Needed: 2.2 million a year, one for each joint of a folding rule.

- It snaps into the plate of the next slat every half turn and holds 1.13 N m about the pivot. In between it slides on that plate's flat face.
- Datum: pivot axis, on a 2.2 mm rivet shank.
- The other plate has a hollow with a 28.8 x 6.8 mm floor, 0.6 deep, with 45° walls, and two slots 3.5 mm long, from 16.87 to 18.7 mm out. The faces rest 0.05 mm apart.
- A leaf spring behind the plate, 28.4 mm long, presses its tips toward the other plate: 45 N at rest, rising 67 N per mm of lift.
- The slat is 15.9 x 3.4 mm, with edges bevelled 14° and pilots 1.5 mm wide and 0.8 deep, 6.5 mm along and 5.6 across.
- A 100 N pull along the rule passes through it.

Two features share the work. The boss, 29 x 7 mm on top and 0.5 high, houses the spring's tips and carries the swing. Its flanks act only 11 mm from the pivot, too close to hold 1.13 N m with a margin.

So two lugs stand 17.7 mm out, with 45° ramps at their ends. They clear the slots after 0.33 mm of lift, when the spring gives 67 N: 67 x 1.35 x 17.7 mm = 1.6 N m, greased. At 0.38 mm high they pass 0.12 mm clear while the boss slides. Their inner sides are square, so a lengthwise pull can't lift them; broken edges lead them in. Each lug hangs on its two ramps, so the 100 N pull needs a test.

The plate is 0.4 mm C45 strip, formed in a progressive die and brass-plated. Flanges crimped over the bevels and four prongs in the pilots hold it to the wood.

The part in FreeCAD (millimetres):

```python
"""Boss plate."""

import math

import FreeCAD as App
import Part
from FreeCAD import Vector

INCH = 25.4
WIDTH = 5 / 8 * INCH
SHEET, BEND_R = 0.4, 0.6
PLATE_L, FLANGE_L = 41.2, 38
FLANGE_H, FLANGE_R = 2.5, 2  # the straight part, and its corners
BEND_Y = WIDTH / 2 - SHEET - BEND_R
BEVEL = 14  # the flanges lean in over the wood
DENT_PITCH, DENT_W, DENT_DEPTH = 7.4, 1, 0.1  # left by the crimping jaws
BOSS_L, BOSS_W, LIFT = 29, 7, 0.5  # flat top and height; the boss houses the spring and carries the swing
PRONGS = [(x, y) for x in (-6.5, 6.5) for y in (-5.6, 5.6)]  # burst through the plate into the wood
PRONG_BORE, PRONG_H, PRONG_SIDES = 1.2, 0.65, 8  # a faceted point leaves corners that bite
PIVOT_HOLE = 2.3
LUG_X, LUG_L, LUG_W, LUG_H = 17.7, 3.6, 1.6, 0.38  # lower than the boss, so that they swing clear
LUG_LEAD = 0.1  # the die's roll-over and tumbling break the edges by this much

ORIGIN = Vector(0, 0, 0)
X, Y, Z = Vector(1, 0, 0), Vector(0, 1, 0), Vector(0, 0, 1)


def prism(points, direction):
    return Part.Face(Part.makePolygon(points + points[:1])).extrude(direction)


def emboss(length, width, height):
    """A flat top with round ends, and walls at 45 degrees."""
    x, r = (length - width) / 2, width / 2
    middle = prism(
        [
            Vector(-x, -r - height, 0),
            Vector(-x, r + height, 0),
            Vector(-x, r, height),
            Vector(-x, -r, height),
        ],
        Vector(2 * x, 0, 0),
    )
    ends = [
        Part.makeCone(r + height, r, height, center, Z, 180).rotated(center, Z, angle)
        for center, angle in ((Vector(x, 0, 0), -90), (Vector(-x, 0, 0), 90))
    ]
    return middle.fuse(ends).removeSplitter()


def channel(lean):
    """Flanges, web and prongs of both plates. z = 0 faces the other plate; the wood lies on z = SHEET."""
    cos, sin = math.cos(math.radians(lean)), math.sin(math.radians(lean))

    def bend(radius, angle):
        a = math.radians(angle)
        return Vector(0, BEND_Y + radius * math.cos(a), SHEET + BEND_R + radius * math.sin(a))

    middle = (lean - 90) / 2
    outer_r = BEND_R + SHEET
    outer, inner = bend(outer_r, lean), bend(BEND_R, lean)
    rise = Vector(0, -FLANGE_H * sin, FLANGE_H * cos)
    bottom, top = Vector(0, BEND_Y, 0), Vector(0, BEND_Y, SHEET)
    section = Part.Wire(
        [
            Part.Arc(bottom, bend(outer_r, middle), outer).toShape(),
            Part.LineSegment(outer, outer + rise).toShape(),
            Part.LineSegment(outer + rise, inner + rise).toShape(),
            Part.LineSegment(inner + rise, inner).toShape(),
            Part.Arc(inner, bend(BEND_R, middle), top).toShape(),
            Part.LineSegment(top, bottom).toShape(),
        ]
    )
    flange = Part.Face(section).extrude(Vector(FLANGE_L, 0, 0))
    flange = flange.translated(Vector(-FLANGE_L / 2, 0, 0))
    rim = max(flange.Faces, key=lambda f: f.CenterOfMass.z)
    flange = flange.makeFillet(FLANGE_R, [e for e in rim.Edges if e.Length < FLANGE_L / 2])
    if lean == BEVEL:
        dents = [
            Part.makeBox(
                DENT_W, DENT_DEPTH, DENT_W, Vector(x - DENT_W / 2, -DENT_DEPTH, -DENT_W / 2)
            )
            .rotated(ORIGIN, X, lean)
            .translated(outer + rise * 0.5)
            for x in (-DENT_PITCH / 2, DENT_PITCH / 2)
        ]
        flange = flange.cut(dents)

    corners = [
        Vector(FLANGE_L / 2, -BEND_Y, 0),
        Vector(FLANGE_L / 2, BEND_Y, 0),
        Vector(-FLANGE_L / 2, BEND_Y, 0),
        Vector(-FLANGE_L / 2, -BEND_Y, 0),
    ]
    outline = Part.Wire(
        [
            Part.Arc(corners[0], Vector(PLATE_L / 2, 0, 0), corners[1]).toShape(),
            Part.LineSegment(corners[1], corners[2]).toShape(),
            Part.Arc(corners[2], Vector(-PLATE_L / 2, 0, 0), corners[3]).toShape(),
            Part.LineSegment(corners[3], corners[0]).toShape(),
        ]
    )
    web = Part.Face(outline).extrude(Vector(0, 0, SHEET))

    def prongs(diameter):
        angles = [2 * math.pi * i / PRONG_SIDES for i in range(PRONG_SIDES)]
        return [
            prism(
                [
                    Vector(x + diameter / 2 * math.cos(a), y + diameter / 2 * math.sin(a), 0)
                    for a in angles
                ],
                Vector(0, 0, SHEET + PRONG_H),
            )
            for x, y in PRONGS
        ]

    return (
        web.fuse([flange, flange.mirror(ORIGIN, Y)] + prongs(PRONG_BORE + SHEET))
        .cut(prongs(PRONG_BORE))
        .removeSplitter()
    )


# lock lugs: square sides, ramps at the ends
lug_side = LUG_X - LUG_W / 2
lug = prism(
    [
        Vector(lug_side, -LUG_L / 2, 0),
        Vector(lug_side, LUG_L / 2, 0),
        Vector(lug_side, LUG_L / 2 - LUG_H, LUG_H),
        Vector(lug_side, -LUG_L / 2 + LUG_H, LUG_H),
    ],
    Vector(LUG_W, 0, 0),
)
forms = (
    emboss(BOSS_L, BOSS_W, LIFT)
    .fuse([lug, lug.mirror(ORIGIN, X)])
    .rotated(ORIGIN, Y, 180)
)

plate = (
    channel(BEVEL)
    .fuse(forms)
    .cut(forms.translated(Vector(0, 0, SHEET)))
    .removeSplitter()
)
# the edges across the plate, on the tops of the lugs
lug_edges = [
    e
    for e in plate.Edges
    if len(e.Vertexes) == 2
    and all(abs(v.Z + LUG_H) < 1e-5 for v in e.Vertexes)
    and abs(e.Vertexes[0].X - e.Vertexes[1].X) < 1e-5
]
plate = plate.makeChamfer(LUG_LEAD, lug_edges)

result = plate.cut(Part.makeCylinder(PIVOT_HOLE / 2, LIFT + SHEET, Vector(0, 0, -LIFT)))
Part.show(result)
```
